- Carries a cable conduit up the side of a robot's lower arm, clear of the gas spring that swings there.
- Datum: the shoulder axis; x forward, z along the arm.
- Three posts, 22 across and 151 tall, stand on the arm at (−150, 420), (−150, 660) and (−112, 805). An M10 bolt passes through each.
- The spring and its pin's bolt head reach out to 120 from the arm's face.
- Three bought block clamps, 30 × 71, at (6, 310), (−8, 570) and (−42, 850), bores within 5° of the arm's line. Each has two M6 screws, 52 apart across the bore.
- It bears the harness's weight and its tug as the arm swings, all day.
- 1,500 a year, in oil mist and dust.

The posts stand behind the spring, while the conduit has to run in front of them, over it. A flat plate on the post tops bridges that offset of up to 156 and passes 31 above the spring's highest point.

I cut it by laser from 5 thick S355. It needs no bends, because posts and clamps all lie in one plane. The outline is a spine along the conduit, 610 long, with three arms reaching back to the posts. The steel between the arms carries nothing and is left out.

Each clamp sits on the spine, tapped M6 straight into the plate. Five threads are enough for a plastic clamp, and a fitter can open it from outside with one key. The posts take 11 holes. All corners are rounded to 10, since cables and hands pass them, and the plate is powder-coated.

The model, in OpenSCAD:

```openscad
// Harness guide, drawn flat: x forward and y along the arm, both from the shoulder axis; z points away from the arm, from 0 on the post tops.

$fn = 96;
eps = 0.1;

CLEARANCE_10 = 11;

HARNESS_CLAMP_SCREWS = [[0, -26], [0, 26]];
HARNESS_CLAMP_SCREW_D = 6;
GUIDE_POSTS = [[-150, 420], [-150, 660], [-112, 805]];

GUIDE_T = 5;
GUIDE_CLAMPS = [[6, 310], [-8, 570], [-42, 850]];
GUIDE_CLAMP_ANGLE = 95;

GUIDE_OUTLINE = [
    [48, 275], [30, 600], [-4, 885], [-80, 885], [-138, 806], [-70, 745], [-172, 680],
    [-172, 640], [-48, 600], [-42, 480], [-172, 440], [-172, 400], [-36, 345], [-32, 275]
];
GUIDE_R = 10;

// Rounds the outer and the inner corners of an outline.
module rounded(r) {
    offset(r = -r) offset(delta = r)
        offset(r = r) offset(delta = -r)
            children();
}

module plate_sketch() {
    rounded(GUIDE_R) polygon(GUIDE_OUTLINE);
}

module hole(d) {
    translate([0, 0, -eps]) cylinder(d = d, h = GUIDE_T + 2 * eps);
}

difference() {
    linear_extrude(GUIDE_T) plate_sketch();

    for (p = GUIDE_POSTS)
        translate(p) hole(CLEARANCE_10);

    for (at = GUIDE_CLAMPS)
        translate(at) rotate(GUIDE_CLAMP_ANGLE)
            for (p = HARNESS_CLAMP_SCREWS)
                translate(p) hole(HARNESS_CLAMP_SCREW_D);
}
```
